- Job: close the opening above a spraying drone's control boards. It lies inside the outer cover, out of the rain.
- The opening is in a 2 mm plate and symmetrical about both axes. From the centre, its corners in the first quarter are at (84, 30), (69, 38), (66, 59) and (22, 84) mm, rounded to 5 mm.
- Six upright posts, 6 mm thick with M3 threads, end level with that plate's underside. They stand at (77, 19) mm and at every 60° from there. This part also steadies their upper ends.
- Plugs at 44 V lie 24 mm below and are pulled apart for repairs. Mechanics may lift the part off while the packs are connected.
- No flight load.
- Yearly need: 2,000.

A mechanic can drop this part onto live plugs, so it should not conduct. That decides for phenolic laminate over aluminium sheet, and it is also about half as heavy. At 2 mm it lies flush with the plate around it.

It is routed from sheet in one clamping, with a 2 mm cutter for the slots' 1 mm corners. A laser would char the laminate's edges, and char conducts. The outline repeats the opening with a gap of 1 mm all round, which gives a piece 166 mm each way that drops in without fitting.

Six 3.4 mm holes match the posts. With M3 screws they leave 0.2 mm of play all round, enough to start every screw while still steadying the posts. The material between hole and outer edge is at least 4 mm wide.

There are also eight slots, 22 × 7 mm with a wider middle, and four half-round notches of 14 mm in the edges.

CAD program (build123d, mm):

```python
"""Hatch."""

from math import cos, radians, sin
from build123d import *

ARMS = range(6)
ARM_STEP = 60
M3 = 3
M4 = 4
M6 = 6
CLEAR = {M3: 3.4, M4: 4.2, M6: 6.6}
PLATE_T = 2
WELL_QUARTER = [(84, 30), (69, 38), (66, 59), (22, 84)]
HATCH_GAP = 1
HATCH_SLOTS = [(x, y) for x in (-30, 30) for y in (-40, -22, 22, 40)]
HATCH_SLOT = (22, 7)
HATCH_NOTCHES, HATCH_NOTCH_D = [(0, -83), (0, 83), (-83, 0), (83, 0)], 14
POST_AT = (77, 19)


def mirrored(half):
    """A closed outline from its right half."""
    return half + [(-x, y) for x, y in reversed(half) if x]


def quartered(quarter):
    """A closed outline from its first quarter."""
    return mirrored([(x, -y) for x, y in reversed(quarter)] + quarter)


def turned(point, angle):
    x, y = point
    a = radians(angle)
    return x * cos(a) - y * sin(a), x * sin(a) + y * cos(a)


def outline(points, radius, inset=0):
    """A polygon with round corners."""
    with BuildSketch() as plan:
        Polygon(*points, align=None)
        fillet(plan.vertices(), radius)
        if inset:
            offset(amount=-inset)
    return plan.sketch


def at_arms(points):
    """Points (along, across) of one arm, repeated on all six."""
    return [turned(p, ARM_STEP * k) for k in ARMS for p in points]


with BuildPart() as hatch:
    with BuildSketch():
        add(outline(quartered(WELL_QUARTER), 5, HATCH_GAP))
        with Locations(*at_arms([POST_AT])):
            Circle(CLEAR[M3] / 2, mode=Mode.SUBTRACT)
        with Locations(*HATCH_SLOTS):
            SlotOverall(*HATCH_SLOT, mode=Mode.SUBTRACT)
            RectangleRounded(10, HATCH_SLOT[1] + 4, 1, mode=Mode.SUBTRACT)
        with Locations(*HATCH_NOTCHES):
            Circle(HATCH_NOTCH_D / 2, mode=Mode.SUBTRACT)
    extrude(amount=PLATE_T)

result = hatch.part
```
